A mantel clock needs its long hand. Heights are from the tip of the minute tube.

- The tube is 2.2 across and has a 2.5 shoulder 0.88 below the tip.
- Below, the hour hand's face is at 1.3. Above, the seconds hand's socket turns at 0.5. Nothing may touch.
- The white wall round the dial stands at radius 37.5.
- The minute ticks run from radius 19.7 to 21.4, the hour ticks to 22.5, and the hand passes over them. The minute must still be readable there.
- It must look slender and traditional, and show dark on white.
- It turns once an hour, and faster when the time is set. 20,000 a year.

Because the hand crosses the ticks, I open it there. It swells to a loop 2.5 wide, centred at radius 22, with an eye 1.3 x 4.4, so the tick underneath shows through. The metal on each side of the eye is 0.6, still wider than the 0.38 sheet and safe to pierce.

It reaches 34 and clears the wall by 3.5. The material is stamped aluminium, painted black.

The collar is the weak point. A small 2.14 bore yields little metal to draw, so it is only 0.5 high. With the sheet that makes 0.88 down to the shoulder, of which the tube's chamfer takes 0.15. The remaining 0.7 grips by 0.06 on the diameter, and the shoulder holds the hand square. Its underside stays 0.42 above the hour hand.

The model, in FreeCAD:

```python
"""Minute hand."""

import FreeCAD as App
import Part
from FreeCAD import Vector

MINUTE_TUBE = 2.2
HAND_T, HAND_GRIP = 0.38, 0.06
MINUTE_COLLAR = 0.5
STEM_W, POINT_W = 1.1, 0.6
MINUTE_HUB = 6.6
MINUTE_L = 34
LOOP_Y, LOOP_W, LOOP_L, LOOP_EYE = 22, 2.5, 13, (1.3, 4.4)

DOWN = Vector(0, 0, -1)


def minute_blade():
    start = Vector(STEM_W / 2, LOOP_Y - LOOP_L / 2, 0)
    end = Vector(POINT_W / 2, LOOP_Y + LOOP_L / 2, 0)
    loop = Part.BSplineCurve()
    loop.interpolate(
        Points=[start, Vector(LOOP_W / 2, LOOP_Y, 0), end],
        Tangents=[Vector(0, 1.22924, 0), Vector(0, 1.01035, 0), Vector(0, 1.25787, 0)],
        TangentFlags=[True, True, True],
    )
    sides = Part.makePolygon([
        end,
        Vector(POINT_W / 2, MINUTE_L, 0),
        Vector(0, MINUTE_L, 0),
        Vector(0, 0, 0),
        Vector(STEM_W / 2, 0, 0),
        start,
    ])
    outline = Part.Wire([loop.toShape()] + sides.Edges)
    half = Part.Face(outline).extrude(DOWN * HAND_T)
    other = half.mirror(Vector(0, 0, 0), Vector(1, 0, 0))
    hub = Part.makeCylinder(MINUTE_HUB / 2, HAND_T, Vector(0, 0, 0), DOWN)
    ellipse = Part.Ellipse(
        Vector(0, LOOP_Y + LOOP_EYE[1] / 2, 0),
        Vector(LOOP_EYE[0] / 2, LOOP_Y, 0),
        Vector(0, LOOP_Y, 0),
    )
    eye = Part.Face(Part.Wire([ellipse.toShape()])).extrude(DOWN * HAND_T)
    return half.fuse(other).removeSplitter().fuse(hub).cut(eye)


blade = minute_blade()
tube = MINUTE_TUBE
collar = MINUTE_COLLAR

bore = tube - HAND_GRIP
hand = blade.fuse(
    Part.makeCylinder((bore + HAND_T) / 2, HAND_T + collar, Vector(0, 0, 0), DOWN)
).cut(
    Part.makeCylinder(bore / 2, HAND_T + collar, Vector(0, 0, 0), DOWN)
).removeSplitter()

result = hand
Part.show(result)
```
